- First gear of a robot's last wrist axis, carried by the motor shaft alone.
- Measured from the motor's flange face: the shaft is 14 mm across and ends at 25 mm, with a 5 x 5 x 14 mm key that begins at 5 mm. It has no thread in its end.
- Mating wheel: 88 straight teeth, module 0.7, profile shift −0.35, from 53 to 61 mm; its axis is 36.4 mm away. Ratio 5.5:1.
- Room: 26 mm across, all the way. Nothing may start nearer to the flange than 4 mm.
- Peak torque 1.6 N m, reversing, at up to 5,000 rpm. Gear oil.
- 1,500 a year.

88 / 5.5 gives 16 teeth, whose root is only 9.9 mm across. A 14 mm shaft can't pass through that, so the gear sits ahead of the shaft's end on a solid neck, with a socket behind.

The piece is 57 mm long. A 24 mm hub holds a socket 20 mm deep, and with no thread to screw into, grip has to come from the fit: the bore is 0.02 mm under the shaft and is shrunk on warm, with the key as a backup.

A 16 mm stem bridges most of the distance and keeps the overhang stiff. Only the last 7 mm before the teeth are down to 9.9 mm, where the hob runs out; a short cone leads into them. The teeth are 10 mm wide and overlap the wheel by 1 mm at each side. Their shift of +0.35 strengthens the small gear and cancels the wheel's.

16MnCr5 is hobbed and carburised, then the socket is ground.

The part in CadQuery (millimetres):

```python
"""Motor gear 16. z = 0 is the hub's open end, 5 mm from the motor's flange face, and z points away from the motor."""

import math
import cadquery as cq


def polar(radius, angle):
    return radius * math.cos(math.radians(angle)), radius * math.sin(math.radians(angle))


LEAD_IN = 0.3
HUB_GRIP = 0.02
MOTOR_SHAFT = 14
MOTOR_KEY = (5, 5, 14)
MODULE, TEETH, SHIFT, OD, BACKLASH = 0.7, 16, 0.35, 13.1, 0.03
WHEEL_STAGGER = 16
MOTOR_GEAR_HUB_D = 24
MOTOR_GEAR_HUB = 23
MOTOR_GEAR_SOCKET = 20
MOTOR_GEAR_KEYWAY = 14.5
MOTOR_GEAR_STEM_D = 16
MOTOR_GEAR_NECK = 8
MOTOR_GEAR_WIDE = 10
SLOW_GEAR_LONG = MOTOR_GEAR_HUB + MOTOR_GEAR_NECK + MOTOR_GEAR_WIDE
FAST_GEAR_LONG = SLOW_GEAR_LONG + WHEEL_STAGGER
MOTOR_GEAR_BORE = MOTOR_SHAFT - HUB_GRIP
PITCH_RADIUS = MODULE * TEETH / 2


def half_tooth(radius, pressure=20):
    """Half the angle of an involute tooth at a radius, in radians."""
    alpha = math.radians(pressure)
    slope = math.tan(alpha)
    here = math.acos(min(1, PITCH_RADIUS * math.cos(alpha) / radius))
    thick = math.pi / 2 + 2 * SHIFT * slope - BACKLASH / MODULE
    return thick / TEETH + slope - alpha - math.tan(here) + here


def tooth_gaps(start, end):
    """What the hob removes: a ring around involute teeth of 20 degrees, the first on +x."""
    root, tip, step = PITCH_RADIUS + MODULE * (SHIFT - 1.25), OD / 2 + 0.05, 360 / TEETH
    flank = [(r, math.degrees(half_tooth(r))) for r in (root + (tip - root) * k / 12 for k in range(13))]
    gaps = cq.Workplane("XY", origin=(0, 0, start)).circle(OD / 2 + 1)
    for k in range(TEETH):
        rise, fall = ([polar(r, k * step + way * angle) for r, angle in flank] for way in (-1, 1))
        gaps = (
            gaps.spline(rise)
            .threePointArc(polar(tip, k * step), fall[-1])
            .spline(fall[::-1])
            .threePointArc(polar(root, (k + 0.5) * step), polar(root, (k + 1) * step - flank[0][1]))
        )
    return gaps.close().extrude(end - start)


def keyway_top(shaft, key):
    """How far the hub's keyway reaches from the axis: 0.2 mm above the key."""
    return shaft / 2 + 0.4 * key[1] + 0.2


def motor_gear_blank(long):
    """The hob runs out over a neck. A stem joins it to the hub."""
    neck = math.floor(10 * MODULE * (TEETH - 2.5 + 2 * SHIFT)) / 20
    teeth = long - MOTOR_GEAR_WIDE
    foot = teeth - MOTOR_GEAR_NECK
    hub, stem, tip, bore = MOTOR_GEAR_HUB_D / 2, MOTOR_GEAR_STEM_D / 2, OD / 2, MOTOR_GEAR_BORE / 2
    section = [
        (bore + LEAD_IN, 0),
        (hub - LEAD_IN, 0),
        (hub, LEAD_IN),
        (hub, MOTOR_GEAR_HUB - LEAD_IN),
        (hub - LEAD_IN, MOTOR_GEAR_HUB),
        (stem, MOTOR_GEAR_HUB),
        (stem, foot - LEAD_IN),
        (stem - LEAD_IN, foot),
        (neck + 1, foot),
        (neck, foot + 1),
        (neck, teeth),
        (tip - LEAD_IN, teeth),
        (tip, teeth + LEAD_IN),
        (tip, long - LEAD_IN),
        (tip - LEAD_IN, long),
        (0, long),
        (0, MOTOR_GEAR_SOCKET),
        (bore, MOTOR_GEAR_SOCKET),
        (bore, LEAD_IN),
    ]
    return cq.Workplane("XZ").polyline(section).close().revolve(360, (0, 0, 0), (0, 1, 0))


blank = motor_gear_blank(FAST_GEAR_LONG)
keyway = cq.Workplane("XY").box(
    keyway_top(MOTOR_SHAFT, MOTOR_KEY), MOTOR_KEY[0], MOTOR_GEAR_KEYWAY, centered=(False, True, False)
)
gaps = tooth_gaps(FAST_GEAR_LONG - MOTOR_GEAR_WIDE, FAST_GEAR_LONG)

result = blank.cut(keyway).cut(gaps)
```
